An eight-channel pipettor head hangs from this arm, which a lead screw raises and lowers inside a microplate reader. 150 a year.

Datum: the head's clamping stud, at the head's top face; x right, y back, z up, in mm.

- **Head:** M6 stud; 3 mm pins, 6 high, at y -15 and 20. A knob 15 high clamps from above. Users remove the head and must not refit it reversed.
- **Roof:** z 26 when raised.
- **Runner block:** its face is at x 12, with M4 threads at y 38 and 56, z 5.
- **Wall:** y 75 to 81, with a slot 30 wide and 191 high. The slot's ends must stop the arm after 181 of travel.
- **Lift nut:** at y 103, body 10.2 across, flange below with screws at x ±8.
- **Hood:** closes the space at y 122.

Pressing on tips pushes up with 80 N at x -14, y 0. At the stops the nut can push with 245 N.

The slot is 191 mm high and the travel 181 mm, so the arm is 10 mm thick. That also leaves 1 mm between knob and roof. It is a flat bar, 24 x 139 mm, milled from aluminium 6061 and anodised. The width puts its right side on the runner block and leaves 3 mm on each side in the slot.

Knob, pins and nut all have upright holes, so they can be machined from one side. The pin holes are 3.1 mm and unevenly spaced about the 6.4 mm stud hole, so the head fits one way only. The nut's body sits in a 10.4 mm hole, with M3 threads beside it.

Two 4.5 mm holes cross the bar for the runner block's screws. The bar is stressed most at the rear one. With the nut pushing against a stop, 245 N x 28 mm x 5 mm / 1818 mm⁴ gives 19 MPa. Under the 80 N of tip pressing, the front overhang bends only about 0.01 mm.

The part in build123d (millimetres):

```python
"""Stage bar. Origin: its underside, on the knob's axis."""

from build123d import *

CUT = Mode.SUBTRACT
X, Y, Z = (1, 0, 0), (0, 1, 0), (0, 0, 1)
LANE_Y = 105
DOWEL_Y = (-15, 20)
BAR_W = 24
BAR_T = 10
LIFT_Y = 208
BAR_SCREWS = (143, 161)
LIFT_NUT_HOLES = [(-8, 0), (8, 0)]


def sketch_plane(axis, at):
    return {X: Plane.YZ.offset(at), Y: Plane.XZ.offset(-at), Z: Plane.XY.offset(at)}[axis]


def prism(axis, a, b, outline, mode=Mode.ADD):
    """Extrudes an outline of (u, v) or (u, v, corner radius) from a to b. Along X it lies in y, z; along Y in x, z."""
    with BuildSketch(sketch_plane(axis, a)) as face:
        Polygon(*[p[:2] for p in outline], align=None)
        for u, v, r in (p for p in outline if len(p) == 3 and p[2]):
            fillet(face.vertices().sort_by_distance((u, v, 0))[0], r)
    extrude(face.sketch, b - a, dir=axis, mode=mode)


def rounds(axis, a, b, places, d, mode=Mode.ADD):
    """Extrudes a circle at each place."""
    with BuildSketch(sketch_plane(axis, a)) as face:
        with Locations(*places):
            Circle(d / 2)
    extrude(face.sketch, b - a, dir=axis, mode=mode)


def holes(axis, a, b, places, d):
    rounds(axis, a, b, places, d, CUT)


def rectangle(u, v):
    return [(u[0], v[0]), (u[1], v[0]), (u[1], v[1]), (u[0], v[1])]


def around(centre, offsets):
    return [(centre[0] + a, centre[1] + b) for a, b in offsets]


O = [(0, 0)]

nut = (0, LIFT_Y - LANE_Y)
with BuildPart() as bar:
    prism(Z, 0, BAR_T, [(x, y, 3) for x, y in rectangle((-BAR_W / 2, BAR_W / 2), (-24, nut[1] + 12))])
    holes(Z, 0, BAR_T, O, 6.4)
    holes(Z, 0, BAR_T, [(0, y) for y in DOWEL_Y], 3.1)
    holes(Z, 0, BAR_T, [nut], 10.4)
    holes(Z, 0, BAR_T, around(nut, LIFT_NUT_HOLES), 3)
    holes(X, -BAR_W / 2, BAR_W / 2, [(y - LANE_Y, BAR_T / 2) for y in BAR_SCREWS], 4.5)

result = bar.part
```
